We need a bearing surface for fork tips in the skid of a 1.3 t machine. Two steel troughs run front to back, and two more cross them. At each crossing the through trough's legs stand 290 apart inside. Each leg has a window 280 long for the crossing fork.

Take the middle of the crossing, at the windows' top edge, as datum. The part's underside must lie at that level, because forks slide in just below it from all four sides. The floor sheet lies 22 above.

Forks are 1070 long or more. From the skid's front or rear face the middle of the far crossing lies 1200 in, so a fork tip 100 wide may stop 130 short of it; it pushes up with 6 kN midway between the legs. Through the windows a tip reaches about to the middle. Wet ground, road salt. 400 a year.

The load is a push in the middle of a 290 span, with as little as 200 − 130 = 70 mm of the part's length over the fork. A flat plate does this, and leaves the way below it free.

The part is of 12 mm S235. The bending moment is 3 kN × (145 − 25) mm = 360 N·m. With 70 mm of length working, the section modulus is 70 × 12² / 6 = 1680 mm³, so the stress is about 214 MPa against a yield of 235. A plate of 7.94 mm would have only 70 × 7.94² / 6 = 735 mm³, and about 490 MPa. Even if the load spread over twice that length it would be about 245, so the thinner plate would bend for good.

The plate fills the gap between the legs, with 0.92 of play to drop in. It is 289 wide: at 289.92, exactly the gap, a trough folded slightly narrow would not take it. It is 400 long, so it runs 60 past the 280 window at each end and can be welded there to the full height of the legs. It is the same both ways round, since forks come from either end. It uses 12 of the 22 mm under the floor.

It is laser cut, with corners of radius 5, then welded in and powder coated with the skid.

The part in FreeCAD (millimetres):

```python
"""Fork plate. A fork of 1070 or more, from any side, lifts by the near channel and by this roof over the far crossing."""

import FreeCAD as App
import Part
from FreeCAD import Vector

FORK_PLATE_W = 289  # drops in between the legs, which stand 289.92 apart
FORK_PLATE_T = 12  # the shortest fork has only 70 of the length over it
FORK_PLATE_L = 400


def block(w, h, z0, z1, r):
    """A pad of w x h from z0 to z1, with corners of radius r."""
    box = Part.makeBox(w, h, z1 - z0, Vector(-w / 2, -h / 2, z0))
    corners = [e for e in box.Edges if e.BoundBox.ZLength > (z1 - z0) / 2]
    return box.makeFillet(r, corners)


part = block(FORK_PLATE_W, FORK_PLATE_L, 0, FORK_PLATE_T, r=5)

result = part
Part.show(result)
```
